The controller's computer stands on an open platform of a rail grinding machine. It needs an upright wall behind it, so that it cannot be pushed off the rear edge.

Datum: the platform's top face and left edge, seen from the front.
- The platform is 5 mm mild steel.
- In the left bay its rear edge is straight from the left edge to 170 mm; beyond that the platform continues rearward.
- The cabinet's first row of bolts is at 410 mm. Stay clear of it.

The computer's size is not settled. Allow for someone steadying himself with 200 N at the wall's upper edge. Rain and grit. Quantity: five a year.

A single flat sheet does this, laser-cut from 3 mm S235 and welded along its foot to the platform. It needs no frame.

The foot is 385 mm long and starts 5 mm from the platform's left edge, so it ends at 390 mm, 20 mm short of the cabinet's bolts. Its back stands 7 mm in front of the left bay's rear edge, which leaves room to weld the foot on both sides. It needs both welds, since a push on the wall would bend a single one open at its root. The long foot gives the sheet its strength. With 200 N at the peak, 470 mm up, the bending stress at the foot is 94,000 / (385 x 3² / 6) = 163 MPa, below the 235 MPa yield. The peak gives about 42 mm under that push and then springs back: the wall will steady someone, but it is too soft to serve as a handrail.

The outline is a four-sided shape: 365 mm high at the right, rising to the peak 125 mm from the left corner, then sloping down to that corner. The two upper corners are rounded to 8 mm, since hands and leads pass there. The panel has no holes.

CAD program (build123d, mm):

```python
"""End panel, drawn lying flat. The origin is its lower left corner, 5 mm right of the platform's left edge.

x runs to the right, y is the height over the platform's top face, and z, the thickness, points to the front.
"""

from build123d import *

PANEL_T = 3
PANEL_W = 385
PANEL_H = 470
PANEL_PEAK = 125
PANEL_LOW = 365
X, Y, Z = Vector(1, 0, 0), Vector(0, 1, 0), Vector(0, 0, 1)
PITCH = {3: 0.5, 4: 0.7, 5: 0.8, 6: 1, 8: 1.25, 10: 1.5, 12: 1.75, 16: 2}
CLEARANCE = {3: 3.4, 4: 4.5, 5: 5.5, 6: 6.6, 8: 9, 10: 11}
COUNTERBORE = {4: 8, 5: 9, 6: 11, 8: 14, 10: 17}


def facing(at, way, x_dir=None):
    """A place with its z along way."""
    return Plane(origin=at, z_dir=way, x_dir=x_dir or (X if abs(Vector(way).X) < 0.5 else Y)).location


def tap_drill(d):
    return round(d - PITCH[d] + 0.001, 1)


def drilled_depth(hole):
    return hole.depth + (3 * PITCH[hole.d] if hole.kind == "tap" and hole.blind else 0)


def bore(holes):
    """Cuts the holes from the part that is being built."""
    cutters = []
    for h in holes:
        r = (CLEARANCE[h.d] if h.kind in ("sunk", "csk") else h.d) / 2
        mouth = {"sunk": [(COUNTERBORE.get(h.d, 0) / 2, 0), (COUNTERBORE.get(h.d, 0) / 2, h.sink), (r, h.sink)],
                 "csk": [(1.12 * h.d, 0), (r, 1.12 * h.d - r)]}.get(h.kind, [(r, 0)])
        wall, end = [*mouth, (r, h.depth)], drilled_depth(h)
        if h.kind == "tap" and h.blind:
            r = tap_drill(h.d) / 2
            wall += [(r, h.depth), (r, end)]
        outline = Wire.make_polygon([(a, 0, b) for a, b in [(0, 0), *wall, (0, end + 0.6 * r * h.blind)]])
        cutters.append(facing(h.at, h.along) * Solid.revolve(Face(outline), 360, Axis.Z))
    add(cutters, mode=Mode.SUBTRACT)


def outline(corners, holes=()):
    """A sketch through corners (x, y) or (x, y, radius), less round holes (x, y, d)."""
    with BuildSketch() as sketch:
        Polygon(*[c[:2] for c in corners], align=None)
        for x, y, r in (c for c in corners if len(c) == 3):
            fillet(sketch.vertices().sort_by_distance((x, y, 0))[0], r)
        for x, y, d in holes:
            with Locations((x, y)):
                Circle(d / 2, mode=Mode.SUBTRACT)
    return sketch.sketch


def end_panel_outline():
    return outline([(0, 0), (PANEL_W, 0), (PANEL_W, PANEL_LOW, 8), (PANEL_PEAK, PANEL_H, 8)])


sketch = end_panel_outline()
t = PANEL_T
holes = ()

with BuildPart() as part:
    extrude(sketch, t, dir=Z)
    if holes:
        bore(holes)

result = part.part
```
